Lower half of a toy quadcopter's body, which holds motors, board and cell. 100,000 a year; 2 m falls.

Datum: middle of the body's seam, z up, nose -y, millimetres.
- Four motors, 6.0 x 12, at (±17.5, ±17.5), rear at z = -6.6; leads rise to the board.
- Board: 22.8 square, underside z = 0, 1.1 holes 13.6 out on one diagonal; a socket, 6.2 x 3.2, hangs at (-2.4, -10.1).
- Upper body: 1.4 screws from below, 17 out on the diagonals.
- Cell: 16 x 22.5 x 7.5, from y = -6.75 to 15.75, underside z = -11.6; 1.3 of sponge above.
- Door: 17 x 33.6 x 1.2 from z = -11.6 down; tail tongue 6 wide; screw at (6, -15).
- Cage collars: bore 7.9, z = -2.8 to -6.8, open 4.7 toward the middle.
- Dock: plate at z = -14; fingers, |y| < 5.2, must be spread to x = ±13.8; a 1.6 rib enters the nose below z = -9.5.

Everything hangs on this half, so it is one ABS moulding: tough in falls, and able to grip a motor. A tub 2.8 mm deep with 1 mm walls forms four arms.

Each arm ends in a pod of 8 mm diameter. Its 5.94 mm seat holds the can over 2.9 mm of length. With limits of ±0.04 mm the fit is 0.02 to 0.10 mm tight, at most 0.10 / 6 = 1.7% strain. A channel beside the can takes the leads up to the arm. Below, each pod runs down to a foot at z = -17, which keeps the belly 3 mm off the floor.

The collar's place on the pod is bounded by a shoulder above and a 0.4 mm barb at z = -7 below.

The cell bay is 19.6 x 35 mm outside. Its tail wall has a slot for the door's tongue and its nose wall one 2.2 mm wide for the dock's rib, which also drains it. Ramped ribs on the flanks spread the dock's fingers gradually. Pegs and corner rests locate the board.

The part in FreeCAD (millimetres):

```python
"""Lower body."""

import math
import FreeCAD as App
import Part
from FreeCAD import Vector

WALL = 1
MOTOR_PITCH = 35
ARM = MOTOR_PITCH / math.sqrt(2)
ARM_ANGLES = (45, 135, 225, 315)  # degrees from +x toward +y
WAIST, ARM_HALF = 13, 3.3
TUB_DEPTH = 2.8
MOTOR_D, MOTOR_LENGTH, MOTOR_FACE_Z = 6, 12, 5.4
MOTOR_PRESS = 0.06
MOTOR_GRIP = 2.9
POD_D = 8
POD_BAND_D = 9.2
POD_FLOOR_Z = -9
BARB_HEIGHT, BARB_WIDTH, BARB_Z = 0.4, 2.2, -7  # on each pod; the cage's collar snaps over it
CHANNEL_WIDTH, CHANNEL_REACH = 2.2, 4.2  # way for the motor's leads
FOOT_D, FOOT_TIP_D, FOOT_Z = 3.6, 2.4, -17
SCREW_R = 17
PILOT_D = 1.1
CLEAR_D = 1.6
BOSS_D = 3.1
BAY_HALF_WIDTH, BAY_HALF_LENGTH, BAY_TOP_Z, BELLY_Z = 9.8, 17.5, -0.3, -14
RIDE_X = 13.8
RIDE_Y = 3.4
RIDE_WALL = 1.2
RAMP_Z = -12
DOOR_Z, DOOR_WALL, DOOR_PLAY, TONGUE_WIDTH = -11.6, 1.2, 0.2, 6  # inner face of the door
DOOR_SCREW, DOOR_SCREW_LENGTH = (6, -15), 6
CELL_STOP_SIZE, CELL_STOP_Y = (3.4, 1.05, 6), -7.8  # two stops, beside the socket and the leads
BOARD_THICKNESS = 0.8
PIN_R = 13.6
PIN_D = 1
REST_WIDTH = 1.4
SOCKET_AT = (-2.4, -10.1)
SOCKET_SIZE = (6.2, 3.2, 4.8)
KEY_X = 9.5
KEY_WIDTH = 1.6
KEY_PLAY = 0.3


def on_arms(shape, radius, angles=ARM_ANGLES):
    """A copy of the shape on each arm; its x points outward."""
    return [shape.translated(Vector(radius, 0, 0)).rotated(Vector(0, 0, 0), Vector(0, 0, 1), angle) for angle in angles]


def upright_face(points, y=0):
    """A face from (x, z) points, square to the y axis."""
    corners = [Vector(x, y, z) for x, z in points]
    return Part.Face(Part.makePolygon(corners + corners[:1]))


def top_box(length, width, height, x, y, top):
    """A box centred on x, y, under the height top."""
    return Part.makeBox(length, width, height, Vector(x - length / 2, y - width / 2, top - height))


def drafted_block(length, width, height, x, y, z, taper=0.6):
    """A block centred on x, y that narrows from z to z + height."""
    inset = abs(height) * math.tan(math.radians(taper))
    wires = []
    for lean, level in ((0, z), (inset, z + height)):
        dx, dy = length / 2 - lean, width / 2 - lean
        corners = [Vector(x + i * dx, y + j * dy, level) for i, j in ((-1, -1), (1, -1), (1, 1), (-1, 1))]
        wires.append(Part.makePolygon(corners + corners[:1]))
    return Part.makeLoft(wires, True, True)


def rounded_outline(half_width, half_length, radius, z):
    """A rectangle with round corners, centred on the z axis."""
    x, y = half_width - radius, half_length - radius
    arcs = []
    for cx, cy, start in ((x, y, 0), (-x, y, 90), (-x, -y, 180), (x, -y, 270)):
        angles = [math.radians(start + turn) for turn in (0, 45, 90)]
        arcs.append([Vector(cx + radius * math.cos(a), cy + radius * math.sin(a), z) for a in angles])
    edges = []
    for arc, following in zip(arcs, arcs[1:] + arcs[:1]):
        edges += [Part.Arc(*arc).toShape(), Part.LineSegment(arc[2], following[0]).toShape()]
    return Part.Wire(edges)


def cross_outline(waist, arm_half, z):
    """The body's X: four hollow arcs between arms that end on the motors' axes."""
    edges = []
    for angle in ARM_ANGLES:
        turn = App.Rotation(Vector(0, 0, 1), angle)
        a, b, c, d = (turn.multVec(Vector(x, y, z)) for x, y in ((ARM, -arm_half), (ARM, arm_half), (waist / math.sqrt(2),) * 2, (arm_half, ARM)))
        edges += [Part.LineSegment(a, b).toShape(), Part.Arc(b, c, d).toShape()]
    return Part.Wire(edges)


def waist_ribs(profile, parting):
    """Two ribs on each side of the waist, drafted from that height."""
    blocks = [drafted_block(2 * RIDE_X + 2, RIDE_WALL, height, 0, y, parting) for y in (-RIDE_Y, RIDE_Y) for height in (RAMP_Z, -RAMP_Z)]
    ribs = blocks[0].multiFuse(blocks[1:]).removeSplitter()
    reach = RIDE_Y + RIDE_WALL
    side = upright_face(profile, -reach).extrude(Vector(0, 2 * reach, 0))
    sides = Part.makeCompound([side, side.mirror(Vector(0, 0, 0), Vector(1, 0, 0))])
    return ribs.common(sides)


def pod_room():
    """The motor's seat, the room under it and the channel in which its leads rise to the arm; x points outward."""
    seat, rear = (MOTOR_D - MOTOR_PRESS) / 2, MOTOR_FACE_Z - MOTOR_LENGTH
    room = upright_face([(0, 0), (0, POD_FLOOR_Z), (seat - 0.7, POD_FLOOR_Z), (seat - 0.6, rear), (seat, rear), (seat, rear + MOTOR_GRIP),
                         (seat + 0.08, -0.3), (seat + 0.38, 0)]).revolve(Vector(0, 0, 0), Vector(0, 0, 1), 360)
    reach = CHANNEL_REACH + 0.1
    channel = drafted_block(reach, CHANNEL_WIDTH + 0.2, POD_FLOOR_Z, -reach / 2, 0, 0)
    reach = CHANNEL_REACH + WALL
    mouth = top_box(reach, CHANNEL_WIDTH + 0.4, TUB_DEPTH - WALL, -reach / 2, 0, 0)  # its mouth, into the arm
    foot = Part.makeCone(0.55, FOOT_D / 2 - WALL, 4, Vector(0, 0, POD_FLOOR_Z + 0.1 - 4))
    return room.multiFuse([channel, mouth, foot]).removeSplitter()


def tub_room():
    room = Part.makeLoft([cross_outline(WAIST - WALL - lean, ARM_HALF - WALL - lean, z) for lean, z in ((0.04, WALL - TUB_DEPTH), (0, 0))], True, True)
    return room.cut(on_arms(Part.makeCone(POD_D / 2 + 0.4, POD_D / 2 + 0.2, 10, Vector(0, 0, -5)), ARM))


def socket_window():
    return top_box(SOCKET_SIZE[0] + 0.6, SOCKET_SIZE[1] + 0.3, TUB_DEPTH - 1, *SOCKET_AT, -1)


def tongue_slot():
    return top_box(TONGUE_WIDTH + 2 * DOOR_PLAY, 3, DOOR_WALL + 0.2, 0, BAY_HALF_LENGTH - WALL - 0.4 + 1.5, DOOR_Z + 0.1)


def make_pod():
    bottom = POD_FLOOR_Z - WALL
    # the foot's tip is rounded
    radius = 0.9
    lean = math.atan2((FOOT_D - FOOT_TIP_D) / 2, bottom - FOOT_Z)
    corner = (math.pi / 2 + lean) / 2
    cx, cz = FOOT_TIP_D / 2 - radius / math.tan(corner), FOOT_Z + radius
    start, middle, end = (Vector(cx + radius * math.cos(a), 0, cz + radius * math.sin(a)) for a in (-math.pi / 2, -corner, -lean))
    points = [(FOOT_D / 2, bottom), (POD_D / 2 - 0.7, bottom), (POD_D / 2 - 0.1, bottom + 0.9),
              (POD_D / 2, -TUB_DEPTH), (POD_BAND_D / 2, -TUB_DEPTH), (POD_BAND_D / 2 - 0.05, 0), (0, 0), (0, FOOT_Z)]
    outline = Part.makePolygon([end] + [Vector(x, 0, z) for x, z in points] + [start])
    profile = Part.Face(Part.Wire([Part.Arc(start, middle, end).toShape()] + outline.Edges))
    pod = profile.revolve(Vector(0, 0, 0), Vector(0, 0, 1), 360)
    length = CHANNEL_REACH + WALL + 0.15 - 2
    channel = drafted_block(length, CHANNEL_WIDTH + 2 * WALL + 0.3, bottom + TUB_DEPTH + 0.05, -2 - length / 2, 0, -TUB_DEPTH)
    return pod.fuse(channel).removeSplitter()


def make_barbs():
    root = (MOTOR_PITCH + POD_D) / 2
    barb = upright_face([(root - 0.5, BARB_Z), (root - 0.5, BARB_Z - 1.8), (root + BARB_HEIGHT, BARB_Z - 0.3), (root + BARB_HEIGHT, BARB_Z)],
                        -(MOTOR_PITCH + BARB_WIDTH) / 2).extrude(Vector(0, BARB_WIDTH, 0))
    barbs = [barb, barb.mirror(Vector(0, 0, 0), Vector(0, 1, 0))]
    return barbs + [b.mirror(Vector(0, 0, 0), Vector(1, 0, 0)) for b in barbs]


def make_bay():
    flank = BAY_HALF_WIDTH - WALL / 2
    plan = rounded_outline(BAY_HALF_WIDTH, BAY_HALF_LENGTH, 1.2, -TUB_DEPTH)
    top = Part.Face(plan).extrude(Vector(0, 0, BAY_TOP_Z + TUB_DEPTH))
    limit = top_box(2 * (BAY_HALF_WIDTH + 1), 2 * BAY_HALF_LENGTH, 10, 0, 0, BAY_TOP_Z)
    ends = [e for e in limit.Edges if abs(e.CenterOfMass.z - BAY_TOP_Z) < 1e-6 and abs(e.CenterOfMass.x) < 1e-6]
    top = top.common(limit.makeFillet(BAY_TOP_Z + TUB_DEPTH, ends))
    inset = (-TUB_DEPTH - BELLY_Z) * math.tan(math.radians(0.6))
    belly = rounded_outline(BAY_HALF_WIDTH - inset, BAY_HALF_LENGTH - inset, 1.2 - inset, BELLY_Z)
    bay = top.fuse(Part.makeLoft([plan, belly], True, True)).removeSplitter()
    bay = bay.cut([
        drafted_block(2 * (BAY_HALF_WIDTH - WALL - 0.2), 2 * (BAY_HALF_LENGTH - WALL - 0.2), BELLY_Z + TUB_DEPTH, 0, 0, -TUB_DEPTH, taper=-0.6),
        top_box(2 * (BAY_HALF_WIDTH - WALL - 0.1), 4, 4, 0, -BAY_HALF_LENGTH, DOOR_Z),  # the door slides out over the nose wall
        top_box(KEY_WIDTH + 2 * KEY_PLAY, 4, 4, 0, -BAY_HALF_LENGTH, KEY_PLAY - KEY_X),  # takes the dock's key, and drains the bay
    ])
    stop_x = flank - CELL_STOP_SIZE[0] / 2
    stops = [drafted_block(*CELL_STOP_SIZE[:2], -CELL_STOP_SIZE[2], x, CELL_STOP_Y, -TUB_DEPTH) for x in (-stop_x, stop_x)]
    boss = Part.makeCone(BOSS_D / 2, BOSS_D / 2 + 0.1, -TUB_DEPTH - DOOR_Z, Vector(*DOOR_SCREW, DOOR_Z))
    bay = bay.multiFuse(stops + [boss])
    pilot = Part.makeCylinder(PILOT_D / 2, DOOR_SCREW_LENGTH - DOOR_WALL + 0.8, Vector(*DOOR_SCREW, DOOR_Z))
    return bay.cut([pilot, tongue_slot()]).removeSplitter()


def make_lower_body():
    flank = BAY_HALF_WIDTH - WALL / 2
    ramps = waist_ribs([(flank, RAMP_Z), (RIDE_X, -TUB_DEPTH), (RIDE_X, 0), (flank, 0)], -TUB_DEPTH)
    body = Part.makeLoft([cross_outline(WAIST + lean, ARM_HALF + lean, z) for lean, z in ((0.05, -TUB_DEPTH), (0, 0))], True, True)
    body = body.fuse(make_bay()).removeSplitter()
    body = body.multiFuse(ramps.Solids).removeSplitter()
    body = body.multiFuse(on_arms(make_pod(), ARM)).removeSplitter()
    body = body.multiFuse(make_barbs()).removeSplitter()
    body = body.cut(tub_room()).cut(socket_window())
    body = body.cut(on_arms(pod_room(), ARM)).removeSplitter()

    bosses = on_arms(Part.makeCone(CLEAR_D / 2 + WALL + 0.05, CLEAR_D / 2 + WALL, TUB_DEPTH, Vector(0, 0, -TUB_DEPTH)), SCREW_R)
    rests = on_arms(Part.makeBox(SCREW_R - PIN_R, REST_WIDTH, TUB_DEPTH, Vector(0, -REST_WIDTH / 2, -TUB_DEPTH)), PIN_R - 0.9)
    pins = on_arms(Part.makeCone(PIN_D / 2, PIN_D / 2 - 0.05, BOARD_THICKNESS - 0.1), PIN_R, ARM_ANGLES[::2])
    body = body.multiFuse(bosses).removeSplitter()
    body = body.multiFuse(rests).removeSplitter()
    body = body.multiFuse(pins).removeSplitter()
    body = body.cut(on_arms(Part.makeCylinder(CLEAR_D / 2, TUB_DEPTH, Vector(0, 0, -TUB_DEPTH)), SCREW_R))
    return body.removeSplitter()


result = make_lower_body()
Part.show(result)
```
